Four of these hang each fan under the steel deck of a router's cooling tray and keep its hum out of the steel. Datum: the deck's upper face at the hole, z up, in mm.

- Deck: 1 thick, hole 4.3. The edge of the fan's round air opening passes 3.4 from the hole's middle. Above the deck, 1.5 is free.
- Fan: about 75 g, up to 142 turns a second, with its upper face at z -2. It has a 3 thick flange at each end, both with 4.3 holes in line, and is 25 deep in all.
- The fan is fitted last, and hands reach only its lower side.
- The fan must not rattle, and nothing may be left below it.
- Air up to 50 °C.
- 64,000 a year: sixteen in each of 4,000 trays.

The mount must be soft, and must be fitted from one side, so it is a pull-through plug of silicone, about 30 Shore A.

An 8.5 mm head, 1 mm thick, rests on the deck. On one side it overhangs the air opening by 0.9 mm, and bears on the 1.2 mm of steel between hole and opening. Under the deck a conical collar, 4.9 widening to 5.8 mm, leads itself through the 4.3 mm hole, snaps behind the sheet and spaces the fan 1 mm off. A 6 mm barb does the same behind the fan's first flange. Both necks are moulded short, by 0.2 and 0.4 mm, so they sit stretched and nothing rattles.

A 3 mm tail passes both flanges and stands out 15 mm for the fingers; it is then cut off 1 mm inside the fan. A fitting force estimated at 15 N gives 15/7.1 = 2 MPa in the tail.

Four collars should let the fan sway at about 90 Hz, under its full speed; that is to be tested. At 64,000 a year the part is moulded, parted along its axis and filled through the tail.

The part in FreeCAD (millimetres):

```python
"""Fan mount. Origin under the head. The conical collar leads itself through the deck and spaces the fan off it; both necks are short, and are fitted stretched.
The tail is pulled from below, through both flanges, and then cut off. Drawn with the tail cut; for the mould, set trimmed = False."""

import FreeCAD as App
import Part
from FreeCAD import Vector

T = 1
FAN_T = 25
FAN_FLANGE = 3
FAN_GAP = 1  # between frame and deck
EDGE_BREAK = 0.4
HEAD_D, HEAD_T = 8.5, 1
NECK_D, BARB_D, BARB_L, BARB_LAND, DECK_STRETCH, FAN_STRETCH = 4.4, 6, 4, 1, 0.2, 0.4
CONE_D, CONE_TIP, CONE_LAND = 5.8, 4.9, 0.3  # the collar
TAIL_D, TAIL_GRIP, TAIL_SUNK = 3, 15, 1
trimmed = True

neck, barb, tail = NECK_D / 2, BARB_D / 2, TAIL_D / 2
collar_z, fan_z = DECK_STRETCH - T, -T - FAN_GAP
barb_z = fan_z - FAN_FLANGE + FAN_STRETCH
end_z = fan_z - FAN_T + (TAIL_SUNK if trimmed else -TAIL_GRIP)

points = [(0, HEAD_T), (HEAD_D / 2, HEAD_T), (HEAD_D / 2, 0), (neck, 0), (neck, collar_z),
          (CONE_D / 2, collar_z), (CONE_D / 2, collar_z - CONE_LAND), (CONE_TIP / 2, fan_z), (neck, fan_z),
          (neck, barb_z), (barb, barb_z), (barb, barb_z - BARB_LAND), (tail, barb_z - BARB_L),
          (tail, end_z), (0, end_z)]
profile = Part.makePolygon([Vector(x, 0, z) for x, z in points + points[:1]])
mount = Part.Face(profile).revolve(Vector(0, 0, 0), Vector(0, 0, 1), 360)

top_edges = [e for e in mount.Edges if e.BoundBox.ZMin > HEAD_T - 0.01]
mount = mount.makeFillet(EDGE_BREAK, top_edges)

result = mount
Part.show(result)
```
